The right flank of our tractor needs a cover between the rear wheel and the side door. It keeps thrown mud off the batteries and electronics behind it and carries a stop button that people will hit hard.

From the ground under the rear axle (x right, y forward, z up): the rear tyre's radius is 925 mm about y 0, z 925, and a mudguard of 997 mm outer radius covers its front, from z 803 to near the top. The door's edge is at y 1,290. The top shell's lower edge is at z 1,925, 1,168 mm from the centre plane at y 440. Supports with M8 threads touch the inside at these points (x, y, z): 1,157, 620, 1,887; 1,109, 900, 1,887; 1,051, 1,150, 1,887; 1,003, 1,240, 1,440; and 938, 1,193, 844. The button's 22 mm stud goes through at y 1,170, z 1,600.

150 a year, outdoors from -10 to 40 °C.

The outline comes from the wheel. An arch of 1,010 mm radius round the axle leaves 13 mm to the mudguard and 85 to the tyre, so stones find only a narrow gap as far down as the mudguard goes. It ends at z 803, and along the panel's lowest 63 mm the gap is the 85 mm to the tyre. Behind, the panel thins to a strip about 83 mm high at y 440, under the top shell. It ends 8 mm short of the door and of the shell, and its lower edge is at z 740.

I vacuum-form it from 6 mm ABS and rout the outline, as a one-sided tool suits 150 a year. It is then painted, because bare ABS turns brittle in the sun. The surface curves inward toward the bottom, by up to 120 mm, following the supports. The curve also stiffens a panel that would drum if it were flat.

Holes of 13 mm take the M8 screws with 2.5 mm to spare all round for growth. The button's hole is 22.5 mm, 112 mm from the door-side edge, and the nearest support is 175 mm away.

The model, in build123d:

```python
"""Right quarter panel."""

import functools
import math
from collections import namedtuple
from build123d import *

Holes = namedtuple("Holes", "at way d depth kind pitch left", defaults=("through", 0, False))
Turned = namedtuple("Turned", "outside inside chamfer rounded", defaults=((), 1, ()))  # contours as (diameter, z), both with z rising; rounded: the corners with a fillet
X = Vector(1, 0, 0)
Z = Vector(0, 0, 1)
SIDES = (1, -1)  # right, left
COARSE = {3: 0.5, 4: 0.7, 5: 0.8, 6: 1, 8: 1.25, 10: 1.5, 12: 1.75, 16: 2, 20: 2.5, 24: 3, 30: 3.5}  # ISO 261


def polar(radius, angle, centre=(0, 0)):
    return centre[0] + radius * math.cos(math.radians(angle)), centre[1] + radius * math.sin(math.radians(angle))


def both_sides(half):
    """The right half of an outline or pattern, followed by its mirror image."""
    return [*half, *[(-p[0], *p[1:]) for p in reversed(half) if p[0]]]


def steps(start, *lands):
    """A stepped contour from z = start; each land is (diameter, z at its end)."""
    ends = [start] + [z for _, z in lands]
    return [point for (d, z), before in zip(lands, ends) for point in ((d, before), (d, z))]


Tyre = namedtuple("Tyre", "diameter width bead rim_width lugs lug_high")
REAR_TYRE = Tyre(1850, 530, 965, 420, 20, 55)  # 520/85R38
FRONT_TYRE = Tyre(1426, 440, 711, 350, 19, 45)  # 420/85R28
WHEELBASE = 2950
AXLE_Z, FRONT_Z = REAR_TYRE.diameter / 2, FRONT_TYRE.diameter / 2
RELIEF_RADIUS = 4  # where a hob's relief meets a loaded shoulder
SKIN = 6
BELT = 1925  # lower edge of the top shell
SEAM = 8
SIDE_LEAN = 0.075  # of the shell's straight side band
SHELL_ROWS = [  # y, half width, top of the side band, shoulder set in, shoulder set down, crown
    (-900, 1168, 2110, 170, 5, 2325), (-450, 1168, 2125, 200, 5, 2425), (100, 1168, 2130, 215, 0, 2476), (520, 1168, 2130, 215, 0, 2482),
    (1000, 1095, 2170, 170, 5, 2498), (1500, 955, 2270, 75, 5, 2536), (2000, 865, 2310, 35, 5, 2545),
    (2600, 820, 2240, 55, 20, 2495), (3400, 770, 2105, 85, 20, 2340), (4250, 690, 2010, 90, 15, 2095)]
HOOD_END = 2200
TAIL_Y = -795
TAIL_LEAN = 8
FACET_ROOT, FACET_YAW = (470, 90), 15  # each lamp lies on a flat that starts here, in the tail's plan
NOSE_Y = 4120
CHIN_LEAN = 8
NOSE_RADIUS = 1500
FLANK_TOP, FLANK_BOTTOM, FLANK_TUCK = BELT - SEAM, 740, 120
REAR_ARCH, FRONT_ARCH = 1010, 920
DOOR_Y = (1290, HOOD_END)
QUARTER_START, WING_END, CHIN = 440, 3700, 1300
HEADLAMP_AT = (470, 1760)
LAMP_SCREWS = [(85, 166), (640, 225), (330, 325)]
LAMP_LEAD = (460, 270)
BELT_PLATE = 4
BELT_Z = BELT - 6
OUTRIGGER = 8
OUTRIGGER_Z = 1400
TAB, TAB_REACH, PAD = (36, 50, 8), 32, (30, 8)  # a tab stands on a plate, and a rubber pad lies between it and the skin
RIB = 6
RIBS_Z = (OUTRIGGER_Z + OUTRIGGER + 2, BELT_Z - RIB - 2.7)
SKIRT_DROP = 1075
HANDLE_AT = (1325, OUTRIGGER_Z + OUTRIGGER + TAB_REACH)
OVER, BELOW = (BELT_Z + BELT_PLATE, 1), (BELT_Z, -1)
LOW, DOOR_LOW, DOOR_HIGH = (OUTRIGGER_Z + OUTRIGGER, 1), (RIBS_Z[0] + RIB, 1), (RIBS_Z[1], -1)
FIXINGS = {"tail shell": [(y, *OVER) for y in (-420, 20, 400)], "hood": [(y, *OVER) for y in (690, 1150, 2030)], "bonnet": [(y, *OVER) for y in (2290, 3000, 3700)],
           "quarter panel": [(620, *BELOW), (900, *BELOW), (1150, *BELOW), (1240, *LOW), (1193, BELT_Z, 0)], "wing": [(2290, *BELOW), (3000, *BELOW), (3640, *BELOW), (2255, *LOW), (3650, *LOW)],
           "nose panel": [(3750, *BELOW), (3750, *LOW)], "door": [(1380, *DOOR_HIGH), (2040, *DOOR_HIGH), (1380, *DOOR_LOW), (2040, *DOOR_LOW), (1460, RIBS_Z[1], 0), (1930, RIBS_Z[1], 0)]}
STUD = 22
SKIN_HOLE = 13
ROOF_FITTINGS = {"Rear camera": [("tail shell", 0, 300)], "Radio aerial": [("hood", -265, 620)], "Satellite antenna": [("hood", 0, 1100), ("bonnet", 0, 2900)],
                 "Stub aerial": [("hood", 280, 1900), ("hood", -280, 1900)], "Front camera": [("bonnet", 0, 3750)]}
STOP_BUTTONS = {"wing": (2450, 1780), "quarter panel": (1170, 1600)}  # on each side


def outline(points):
    """A face through corners (x, y) or (x, y, radius)."""
    with BuildSketch() as sketch:
        Polygon(*[p[:2] for p in points], align=None)
        for x, y, radius in (p for p in points if len(p) > 2 and p[2]):
            fillet(sketch.vertices().sort_by_distance((x, y, 0))[0], radius)
    face = sketch.sketch.face()
    return face if face.normal_at().Z > 0 else -face


def crosswise(x):
    """The plane of a side view at x: its sketch coordinates are y and z."""
    return Plane.YZ.offset(x)


def flipped(point, side=-1):
    x, y, z = point
    return Vector(side * x, y, z)


def facing(origin, way, x_dir=None):
    """A place whose z points along way; its y points up where it can."""
    way = Vector(way).normalized()
    return Plane(origin, x_dir or (Z.cross(way) if abs(way.Z) < 0.9 else X - way * way.X), way).location


def half_section(shape):
    """The corners (radius, z) of a turned piece, with a lead-in chamfer on each square outer corner."""
    outside, inside = [(d / 2, z) for d, z in shape.outside], [(d / 2, z) for d, z in shape.inside]
    if not inside or inside[-1][1] < outside[-1][1]:
        inside += [(0, (inside or outside[:1])[-1][1]), (0, outside[-1][1])]
    points = [Vector(p) for p in dict.fromkeys(outside + inside[::-1])]
    corners = []
    for before, point, after in zip(points[-1:] + points, points, points[1:] + points[:1]):
        a, b = (point - before).normalized(), (after - point).normalized()
        square = point.X > 0 and a.cross(b).Z > 0.999 and min((point - before).length, (after - point).length) > 2.05 * shape.chamfer > 0
        corners += [point - a * shape.chamfer, point + b * shape.chamfer] if square else [point]
    return [(p.X, p.Y) for p in corners]


def section(outside, inside=(), chamfer=1, rounded=()):
    return Plane.XZ * outline([(r, z, RELIEF_RADIUS * ((2 * r, z) in rounded)) for r, z in half_section(Turned(outside, inside, chamfer))])


def pitch_of(holes):
    return holes.pitch or COARSE[holes.d]


def before_reaming(diameter):
    """The stock drill that goes ahead of a reamer."""
    return diameter - (0.2 if diameter <= 13 else 0.5)


def drill(sets):
    """Cuts sets of holes into the part in hand. A blind thread has three pitches of tap drill under it."""
    for holes in sets:
        contour = steps(-0.5, (holes.d, holes.depth + 0.5 * (holes.kind != "tapped")))
        if holes.kind == "countersunk":
            contour[:1] = [(2 * holes.d + 1, -0.5), (holes.d, holes.d / 2)]
        if holes.kind == "dowel":
            core, deep = before_reaming(holes.d), holes.depth + 0.5
            contour += [(core, deep), (0, deep + 0.3 * core)]
        if holes.kind == "tapped":
            core, deep = holes.d - pitch_of(holes), holes.depth + 3 * pitch_of(holes)
            contour += [*steps(holes.depth, (core, deep)), (0, deep + 0.3 * core)]
        cutter = Solid.revolve(section(contour, (), 0), 360, Axis.Z)
        add([facing(at, holes.way) * cutter for at in holes.at], mode=Mode.SUBTRACT)


def shell_row(y):
    """The sizes of the shell at y, on curves through SHELL_ROWS that never overshoot them."""
    rates = [[(v - u) / (b[0] - a[0]) for u, v in zip(a, b)] for a, b in zip(SHELL_ROWS, SHELL_ROWS[1:])]
    slopes = [rates[0], *([2 * p * q / (p + q) if p * q > 0 else 0 for p, q in zip(a, b)] for a, b in zip(rates, rates[1:])), rates[-1]]
    k = max([0] + [i for i, row in enumerate(SHELL_ROWS[:-1]) if row[0] <= y])
    step = SHELL_ROWS[k + 1][0] - SHELL_ROWS[k][0]
    t = (y - SHELL_ROWS[k][0]) / step
    return [(1 + 2 * t) * (1 - t) ** 2 * a + t * (1 - t) ** 2 * step * p + t * t * (3 - 2 * t) * b + t * t * (t - 1) * step * q
            for a, b, p, q in zip(SHELL_ROWS[k], SHELL_ROWS[k + 1], slopes[k], slopes[k + 1])][1:]


def band_point(y, z):
    return Vector(shell_row(y)[0] - SIDE_LEAN * (z - BELT), y, z)


def roof_point(y, t):
    """The right half of the roof, from the side band (t = 0) over the shoulder to the crown (t = 1)."""
    half, band, set_in, set_down, crown = shell_row(y)
    shoulder = Vector(half - set_in, y, crown - set_down)
    poles = [band_point(y, band), band_point(y, band + 0.3 * (crown - band)), shoulder, shoulder - X * set_in, Vector(0.45 * half, y, crown), Vector(0, y, crown)]
    return sum((p * (math.comb(5, k) * t ** k * (1 - t) ** (5 - k)) for k, p in enumerate(poles)), Vector())


def flank_point(y, z):
    return Vector(shell_row(y)[0] - FLANK_TUCK * ((BELT - z) / (BELT - FLANK_BOTTOM)) ** 2, y, z)


def normal_of(surface, y, t):
    return (surface(y + 1, t) - surface(y - 1, t)).cross(surface(y, t + 0.001) - surface(y, t - 0.001)).normalized()


def under(surface, y, t, depth):
    """The point of the section at y that lies depth under the surface."""
    n = normal_of(surface, y, t)
    return surface(y, t) - Vector(n.X, 0, n.Z) * (depth / (1 - n.Y ** 2))


def stations(start, end):
    count = max(round((end - start) / 90), 4)
    return [start + (end - start) * k / count for k in range(count + 1)]


def flank_section(y, depth, low):
    right = [under(flank_point, y, low + (BELT + 60 - low) * k / 6, depth) for k in range(7)]
    left = [flipped(p) for p in reversed(right)]
    return Face(Wire([Edge.make_spline(right, parameters=list(range(7))), Edge.make_line(right[-1], left[0]), Edge.make_spline(left, parameters=list(range(7))), Edge.make_line(left[-1], right[0])]))


TAIL_PLAN = Plane((0, TAIL_Y, BELT), X, (0, *polar(1, 90 - TAIL_LEAN)))
FACET = Plane(TAIL_PLAN.from_local_coords(FACET_ROOT), TAIL_PLAN.x_dir.rotate(Axis((0, 0, 0), TAIL_PLAN.z_dir), FACET_YAW), (-TAIL_PLAN.y_dir).rotate(Axis((0, 0, 0), TAIL_PLAN.z_dir), FACET_YAW))


def nose_plan(lean):
    """The plane in which the nose's round front is drawn; its origin is the foremost point of the belt line."""
    return Plane((0, NOSE_Y, BELT), X, (0, *polar(1, 90 + lean)))


@functools.cache
def flank_body(depth, start, end):
    with BuildPart() as body:
        loft([flank_section(y, depth, FLANK_BOTTOM - 80) for y in stations(start - 90, end + 90)])
    return body.part


FLANK_SPANS = {"quarter panel": (QUARTER_START, DOOR_Y[0] - SEAM), "door": (DOOR_Y[0], DOOR_Y[1] - SEAM / 2), "wing": (DOOR_Y[1] + SEAM, WING_END)}


def flank_outline(panel):
    """A side panel as seen from the side, cut out for the two wheel arches."""
    (start, end), bottom = FLANK_SPANS[panel], CHIN if panel == "wing" else FLANK_BOTTOM
    with BuildSketch() as sketch:
        add(outline([(start, bottom), (end, bottom), (end, FLANK_TOP), (start, FLANK_TOP)]))
        for centre, radius in (((0, AXLE_Z), REAR_ARCH), ((WHEELBASE, FRONT_Z), FRONT_ARCH)):
            with Locations(Pos(*centre) * Rot(0, 0, -90)):
                Circle(radius, mode=Mode.SUBTRACT)
    return sketch.sketch.face()


@functools.cache
def flank_panel(panel):
    with BuildPart() as skin:
        add(flank_body(0, *FLANK_SPANS[panel]))
        extrude(crosswise(0) * flank_outline(panel), 1500, dir=X, mode=Mode.INTERSECT)
        add(flank_body(SKIN, *FLANK_SPANS[panel]), mode=Mode.SUBTRACT)
        drill(skin_holes(panel))
    return skin.part


def on_facet(side, u=0, v=0, out=0):
    return Plane(flipped(FACET.from_local_coords((u, v, out)), side), flipped(FACET.x_dir, side) * side, flipped(FACET.z_dir, side)).location


def on_surface(surface, y, t, side=1):
    return facing(flipped(surface(y, t), side), flipped(normal_of(surface, y, t), side))


def on_roof(x, y):
    low, high = 0, 1
    for _ in range(30):
        middle = (low + high) / 2
        low, high = (middle, high) if roof_point(y, middle).X > abs(x) else (low, middle)
    return on_surface(roof_point, y, high, 1 if x >= 0 else -1)


def on_nose(x, z):
    plan, ahead = nose_plan(-CHIN_LEAN), math.sqrt(NOSE_RADIUS ** 2 - x ** 2)
    return facing(plan.from_local_coords((x, ahead - NOSE_RADIUS, z - BELT)), plan.x_dir * x + plan.y_dir * ahead)


def fixing(panel, y, face, way, side=1):
    """Where a screw goes through the panel, so that its tab stands on the plate's face."""
    if not way:
        return on_surface(flank_point, y, face - SKIRT_DROP, side) * Rot(0, 0, 90 * side)
    surface, z = band_point if (face, way) == OVER else flank_point, face + way * TAB_REACH
    for _ in range(4):
        place = on_surface(surface, y, z, side) * Rot(0, 0, 90 - 90 * way)
        z += face - way * min(way * (place * Pos(0, -TAB_REACH, -SKIN - PAD[1] - back)).position.Z for back in (0, TAB[2]))
    return place


def fixings(panels, sides=SIDES):
    return [fixing(panel, *at, side) for side in sides for panel in panels for at in FIXINGS[panel]]


def skin_holes(panel):
    places = [(place, SKIN_HOLE) for place in fixings([panel], (1,) if panel in FLANK_SPANS else SIDES)]
    places += [(on_roof(x, y), STUD + 0.5) for spots in ROOF_FITTINGS.values() for on, x, y in spots if on == panel]
    places += {"tail shell": [(on_facet(s, *at), d) for s in SIDES for pattern, d in ((LAMP_SCREWS, 5.5), ([LAMP_LEAD], 10)) for at in pattern],
               **{name: [(on_surface(flank_point, *at), STUD + 0.5)] for name, at in STOP_BUTTONS.items()}, "door": [(on_surface(flank_point, *HANDLE_AT), STUD + 0.5)],
               "nose panel": [(on_nose(*at), STUD + 0.5) for at in both_sides([HEADLAMP_AT])]}.get(panel, [])
    return [Holes([tuple(place.position)], -Plane(place).z_dir, d, SKIN + 1) for place, d in places]


result = flank_panel('quarter panel')
```
